- Purpose: turns all the time the robot drives, and takes a cam along through a wrap spring whenever that is released.
- Datum: height z above the table, on the wheel's upright axis.
- Fixed ABS post: 4.0 across at z 38.3, narrowing to 3.83 at its top, z 46.5. A shoulder at z 38.25 carries the wheel.
- Nylon worm: module 0.8, one start, axis at z 39.5 and 11.5 mm away. 21 worm turns make one wheel turn.
- Wrap spring: bore 6.75 when free; it grips a 7 mm drum from z 44.7 to 50.8. It runs dry, and its slip torque depends on the drum's size.
- The cam, of acetal, stands on the drum's end at z 50.8. Its 3.85 mm spindle turns inside, down to z 47.1.
- Beyond radius 5.8, a trigger moves above z 44.2.
- 130 N mm at 18 rpm. Yearly need: 60,000.

Three jobs share one axis: gear, clutch drum and bearing for the cam. Moulding them in one piece keeps them in line. The gear has 21 teeth of module 0.8, 2.4 mm wide and centred on the worm. Its top at z 40.7 passes well under the trigger. 130 N mm at 8.4 mm radius is 15.5 N on a tooth.

The drum is 7 mm, held to ± 0.045, and has no draft, because the spring's grip follows its diameter. It is only 6.1 mm long and shrinks away from the cavity round it, so it still releases. A small chamfer helps the spring on.

Below z 46.5 the bore tapers with the post and keeps 0.2 mm of play all the way. Above, it is a straight 4 mm for the spindle, which leaves a 1.5 mm drum wall. Acetal runs on the ABS post with little friction. On the spindle it meets acetal, a poor pair that wears and squeaks. The rubbing there is slow, about 4 mm/s, but the spindle needs a little grease, kept off the outside of the drum. The gate is sunk 0.6 mm into the underside, clear of the shoulder that carries the wheel.

CAD program (CadQuery, mm):

```python
"""Timer wheel. Its hub is the wrap spring's driving drum, and the cam's lower bearing."""

from math import acos, cos, degrees, pi, radians, sin, tan
import cadquery as cq

DRAFT = 0.6
PLAY = 0.2  # running fits, on the diameter
MOTOR_Z = 39.5
TIMER_WHEEL = (0.8, 21)
PRESSURE = radians(20)


def pitch_r(gear):
    return gear[0] * gear[1] / 2


def polar(r, angle, centre=(0, 0)):
    return centre[0] + r * cos(radians(angle)), centre[1] + r * sin(radians(angle))


SHAFT_A = (-4.5, MOTOR_Z)
GATE_R, GATE_SUNK = 5.8, 0.6  # the gates of the gears lie in dimples, off the faces that rub
TIMER_W, TIMER_POST_D, TIMER_POST_Z = 2.4, 4, 46.5
TIMER_Z = SHAFT_A[1] - TIMER_W / 2
WRAP_D = 7
WRAP_Z = 44.7
WRAP_JOINT = 50.8


def peg(root, to, d, draft=DRAFT):
    """A round boss, peg or pocket of diameter d at its root, up to the z `to`."""
    return cq.Workplane("XY", origin=root).circle(d / 2).extrude(to - root[2], taper=draft)


def funnel(mouth, d, size=0.3):
    """The lead-in of a hole that runs up from its mouth."""
    return peg(mouth, mouth[2] + size + 0.1, d + 2 * size, draft=45)


def involute(angle):
    return tan(angle) - angle


def spur(gear, root_z, width):
    """A 20 degree spur gear with a tooth on +x and a tenth of a module of backlash."""
    m, count = gear
    base, tip, root = pitch_r(gear) * cos(PRESSURE), pitch_r(gear) + m, pitch_r(gear) - 1.25 * m
    middle = 0.6 * base + 0.4 * tip

    def spot(r, side, tooth):
        half = (pi / 2 - 0.1) / count + involute(PRESSURE) - involute(acos(min(base / r, 1)))
        return polar(r, 360 * tooth / count + side * degrees(half))

    outline = cq.Workplane("XY", origin=(0, 0, root_z)).moveTo(*spot(root, -1, 0))
    for k in range(count):
        if k:
            outline = outline.lineTo(*spot(root, -1, k))
        outline = (
            outline.lineTo(*spot(base, -1, k))
            .threePointArc(spot(middle, -1, k), spot(tip, -1, k))
            .lineTo(*spot(tip, 1, k))
            .threePointArc(spot(middle, 1, k), spot(base, 1, k))
            .lineTo(*spot(root, 1, k))
        )
    return outline.close().extrude(width)


drum = peg((0, 0, WRAP_Z), WRAP_JOINT, WRAP_D, draft=0).faces(">Z").edges().chamfer(0.15)

result = (
    spur(TIMER_WHEEL, TIMER_Z, TIMER_W)
    .union(peg((0, 0, TIMER_Z + TIMER_W), WRAP_Z, WRAP_D + 1.5))
    .union(drum)
    .cut(peg((0, 0, TIMER_Z), TIMER_POST_Z, TIMER_POST_D + PLAY))
    .cut(peg((0, 0, TIMER_POST_Z), WRAP_JOINT, TIMER_POST_D, draft=0))
    .cut(funnel((0, 0, TIMER_Z), TIMER_POST_D + PLAY))
    .cut(peg((GATE_R, 0, TIMER_Z), TIMER_Z + GATE_SUNK, 2.4, draft=20))
)
```
